- Input side of a one-way clutch in a pool cleaner. It rocks 20 degrees, 500 times a minute, and passes on 0.02 N m.
- Datum: end face of the shaft's bushing; distances run outward along the shaft.
- Shaft: 13 mm with two flats 10 mm apart, ending at 10.4 mm. The hub slides on.
- Driver ring: 16.7 mm bore; four slots, 3.0 mm radially by 4.05 mm, centred at 11 mm radius; over its stroke its body lies between 7.7 and 10.7 mm.
- Spring: 18.6 mm outside, 0.8 mm wire, 12.5 mm free, 6.3 mm fitted. It pushes the driver away from the hub.
- Drum: rim 41.6 mm across, from 5.0 to a ledge at 6.3 mm, and 38 mm across behind it; its cup is 32.3 mm wide with its floor at 11.4 mm.
- Hub, spring, driver and drum must hold together as one set before fitting, and run free after.
- Wet, with sand. Make 30,000 a year.

Two jobs meet here: turning the driver, and keeping a sprung set together on the bench. I mould both into one acetal piece.

A disc 46.8 mm across and 1.6 mm thick is the spring's seat. A 16.4 mm pilot keeps the spring centred, 0.3 mm clear of its coils, and the bore has flats with 0.05 mm of play a side. Four dogs, 9 mm long, stand at 11 mm radius. At 0.02 N m they share 0.02/0.011 = 1.8 N, so wear in the slots stays low and the driver can slide.

Two hooks reach past the drum's rim and 0.7 mm in behind its ledge. On the bench the spring pushes the drum against them. Fitted, they stand 0.7 mm clear lengthwise, so nothing rubs as the hub rocks. A window through the disc over each hook lets a pin of the mould form the catch, and the tool opens without a slide.

CAD program (build123d, mm):

```python
"""Clutch hub. Its dogs turn the driver near the radius of the teeth. Two hooks reach over the drum's ledge and keep the clutch together, spring and all, until it is fitted.
The datum, the bushing's end face, lies at z = -31.6, and outward is toward -z."""

import math
from build123d import *

DRAFT = 0.6  # degrees, on hidden moulded walls
SLOPE = math.tan(math.radians(DRAFT))
SLEEVE_D = 13
SLEEVE_FLATS = 10
SLEEVE_END = -42
CLUTCH_FACE, CLUTCH_R, CLUTCH_FLOAT, CLUTCH_HOOK, CLUTCH_HOOK_W = -31.65, 23.4, 0.7, 0.7, 7  # the float is the hooks' clearance behind the drum's ledge, once fitted
DOGS, DOG_IN, DOG_OUT, DOG_W = 4, 9.8, 12.2, 4
SPRING_FOOT = -33.25
SPRING_D = 18.6
SPRING_WIRE = 0.8
DRUM_LEDGE = -37.9
DRUM_R = 20.8
DRUM_FLOOR = -43


def turned(*profile):
    """The body of a profile (r, z) about Z."""
    with BuildPart() as body:
        with BuildSketch(Plane.XZ):
            Polygon(*profile, align=None)
        revolve(axis=Axis.Z)
    return body.part


def peg(d, z0, z1, slope=SLOPE):
    """A round body that is d across at z0 and narrows toward z1."""
    return turned((0, z0), (d / 2, z0), (d / 2 - slope * abs(z1 - z0), z1), (0, z1))


def tapered(*levels):
    """A block through rectangles (z, x0, x1, y0, y1)."""
    return Solid.make_loft([Wire.make_polygon([(x0, y0, z), (x1, y0, z), (x1, y1, z), (x0, y1, z)]) for z, x0, x1, y0, y1 in levels], ruled=True)


def rib(x0, x1, y0, y1, z0, z1, slope=SLOPE):
    """A block that narrows from z0 toward z1."""
    less = slope * abs(z1 - z0)
    return tapered((z0, x0, x1, y0, y1), (z1, x0 + less, x1 - less, y0 + less, y1 - less))


def flatted(z0, z1, more=0, taper=0):
    """The sleeve's section from z0 to z1."""
    with BuildPart() as body:
        with BuildSketch(Plane.XY.offset(z0)):
            Circle(SLEEVE_D / 2 + more)
            Rectangle(SLEEVE_FLATS + 2 * more, 20, mode=Mode.INTERSECT)
        extrude(amount=z1 - z0, taper=taper)
    return body.part


SPRING_PILOT, DOG_END, HUB_CATCH = SPRING_D / 2 - SPRING_WIRE - 0.3, DRUM_FLOOR + 0.8, DRUM_LEDGE - CLUTCH_FLOAT
HUB_LEG = DRUM_R + 0.5


def hub_holes():
    """The bore with its flats, and a window over each hook."""
    half = CLUTCH_HOOK_W / 2 + 0.6
    windows = [Rot(0, 0, turn) * rib(HUB_LEG - 3, HUB_LEG, -half, half, HUB_CATCH, CLUTCH_FACE, -SLOPE) for turn in (0, 180)]
    return [flatted(SLEEVE_END, CLUTCH_FACE, 0.05, -DRAFT), flatted(CLUTCH_FACE - 0.8, CLUTCH_FACE, 0.1, -35), *windows]


half, hook = CLUTCH_HOOK_W / 2, DRUM_R - CLUTCH_HOOK
with BuildPart() as hub:
    add(peg(2 * CLUTCH_R, CLUTCH_FACE, SPRING_FOOT))
    add(peg(2 * SPRING_PILOT, SPRING_FOOT, SLEEVE_END))
    with PolarLocations(0, DOGS, start_angle=180 / DOGS):
        add(tapered(*((z, DOG_IN + less, DOG_OUT - less, less - DOG_W / 2, DOG_W / 2 - less) for z, less in ((SPRING_FOOT, 0), (DOG_END + 0.4, 0.09), (DOG_END, 0.4)))))
    with PolarLocations(0, 2):
        add(tapered((SPRING_FOOT, hook, HUB_LEG + 1.4, -half, half), (HUB_CATCH - 0.5, hook + 0.05, HUB_LEG + 1.3, 0.1 - half, half - 0.1), (HUB_CATCH - 2.4, HUB_LEG - 0.1, HUB_LEG + 1.25, 0.15 - half, half - 0.15)))
    add(hub_holes(), mode=Mode.SUBTRACT)

result = hub.part
```
